This is the coloured cover of a toy robot's left shin, fitted by a five-year-old.

Requirements, measured from the lower bolt's axis on the panel's back face:
- a second 8 mm bolt 60 mm straight above;
- a supporting face that is flat to 15 mm outboard and then turns back 45 degrees, with a third 8 mm bolt 15 mm past that corner;
- bolt heads of 14.5 mm bear on the front;
- a wheel of 42 mm diameter turns beside the leg. Its inner face is 31.5 mm outboard, its top 9 mm below the datum and its axis 15 mm behind. The panel must never touch it;
- the panel bears no weight, but steadies the leg;
- no sharp corners.

The right leg needs the mirror image. That makes 100,000 of each hand a year, and tooling money is short.

Tooling decides this one. A panel moulded ready bent needs two moulds. A flat one, alike on both faces, serves the right leg when it is turned over. So it is moulded flat in TPE of 50 Shore D, and the child bends it round the shin. At the bend's 8 mm radius the 3.5 mm border stretches 1.75/8 = 22%, which this material bears.

The web is 2 mm. A border 2 mm wide and rings of 17 mm round the holes are 3.5 mm thick, so the edge keeps its line and the bolt heads have a seat.

Along the bent panel the third bolt lies 31.1 mm from the first. The hole there is a slot with centres from 29 to 33 mm, which takes up a careless bend. The lower outer corner is cut back by 17.5 by 14 mm; left square, it would reach down over the wheel's top and rub. The other corners have radii of 4 or 8 mm.

The part in CadQuery (millimetres):

```python
"""Left leg panel, bent as it sits on the leg.
The origin is on the lower bolt's axis in the middle of the thickness, so the back face lies at z = -1.75. x points outboard, y up and z forward."""

from math import radians, sin, tan
import cadquery as cq

PITCH = 15
HOLE_D = 8.5
SPLAY = 45
SHIN_LEG = 15
SOFT_T, SOFT_WEB, BORDER, EYELET_D, LAND_D, MOAT_W = 3.5, 2, 2, 17, 12.5, 1
MARGIN, PANEL_CORNER, PANEL_NOSE = 15, 4, 8
LEG_HOLES, LEG_NOSE, LEG_WIDE, LEG_SLOT, LEG_R = 4 * PITCH, 15.5, 44, (29, 33), 8
LEG_RELIEF = (17.5, 14)  # the corner above the wheel is cut back to clear the rim

BEND_START = SHIN_LEG + (SOFT_T / 2 - LEG_R) * tan(radians(SPLAY / 2))
BEND_END = BEND_START + LEG_R * radians(SPLAY)


def slab(wire, thickness):
    return cq.Workplane().add(wire).toPending().extrude(thickness)


def strip(x0, x1):
    """A block that picks out the stretch of the flat panel from x0 to x1."""
    return cq.Workplane().box(x1 - x0, 400, 400, centered=(False, True, True)).translate((x0, 0, 0))


def curled(face, thickness):
    """A flat face laid round the bend, as a solid of that thickness."""
    inner = LEG_R - thickness / 2
    edges = []
    for edge in face.outerWire().Edges():
        points = edge.positions([k / 12 for k in range(13)])
        a, b = points[0], points[-1]
        square = edge.geomType() == "LINE" and min(abs(a.x - b.x), abs(a.y - b.y)) < 1e-6
        laid = [cq.Vector(inner * sin((p.x - BEND_START) / LEG_R), p.y, 0) for p in points]
        edges.append(cq.Edge.makeLine(laid[0], laid[-1]) if square else cq.Edge.makeSpline(laid))

    cylinder = cq.Workplane("XZ", origin=(0, 200, 0)).circle(inner).extrude(400)
    skin = slab(cq.Wire.assembleEdges(edges), 2 * LEG_R).intersect(cylinder).faces("%CYLINDER").val()
    return cq.Workplane(obj=skin.thicken(thickness)).translate((BEND_START, 0, -LEG_R))


def flexed(flat, thickness):
    """The pieces of a flat layer, which stands on z = 0, once it is bent."""
    pieces = [flat.intersect(strip(-400, BEND_START)).translate((0, 0, -thickness / 2))]
    for face in flat.intersect(strip(BEND_START, BEND_END)).faces(">Z").vals():
        pieces.append(curled(face, thickness))
    pieces.append(
        flat.intersect(strip(BEND_END, 400))
        .translate((BEND_START - BEND_END, 0, -thickness / 2))
        .rotate((BEND_START, 0, -LEG_R), (BEND_START, 1, -LEG_R), SPLAY)
    )
    return pieces


def eyelets(diameter, thickness):
    """Two round holes and a slot."""
    return (
        cq.Workplane()
        .pushPoints([(0, 0), (0, LEG_HOLES)])
        .circle(diameter / 2)
        .pushPoints([(sum(LEG_SLOT) / 2, 0)])
        .slot2D(LEG_SLOT[1] - LEG_SLOT[0] + diameter, diameter)
        .extrude(thickness)
    )


def outline_of(corners):
    """A polygon of (x, y, corner radius)."""
    wire = cq.Wire.makePolygon([cq.Vector(x, y, 0) for x, y, _ in corners], close=True)
    for x, y, radius in corners:
        corner = min(wire.Vertices(), key=lambda v: (v.Center() - cq.Vector(x, y, 0)).Length)
        wire = wire.fillet2D(radius, [corner])
    return wire


outline = outline_of([
    (-MARGIN, -MARGIN, PANEL_CORNER),
    (LEG_WIDE - LEG_RELIEF[0], -MARGIN, PANEL_CORNER),
    (LEG_WIDE, LEG_RELIEF[1] - MARGIN, PANEL_CORNER),
    (LEG_WIDE, 2, PANEL_CORNER),
    (LEG_NOSE, LEG_HOLES + MARGIN, PANEL_NOSE),
    (-MARGIN, LEG_HOLES + MARGIN, PANEL_CORNER),
])

# A thin web with a raised border and raised eyelets on both faces. A moat rings each hole's land.
border = slab(outline, SOFT_T).cut(slab(outline.offset2D(-BORDER)[0], SOFT_T))
raised = (
    eyelets(EYELET_D, SOFT_T)
    .cut(eyelets(LAND_D + 2 * MOAT_W, SOFT_T))
    .union(eyelets(LAND_D, SOFT_T))
    .union(border)
    .intersect(slab(outline, SOFT_T))
    .cut(eyelets(HOLE_D, SOFT_T))
)
web = slab(outline.offset2D(-BORDER / 2)[0], SOFT_WEB).cut(eyelets(HOLE_D + BORDER, SOFT_WEB))

pieces = flexed(web, SOFT_WEB) + flexed(raised, SOFT_T)
result = pieces[0]
for piece in pieces[1:]:
    result = result.union(piece)
```
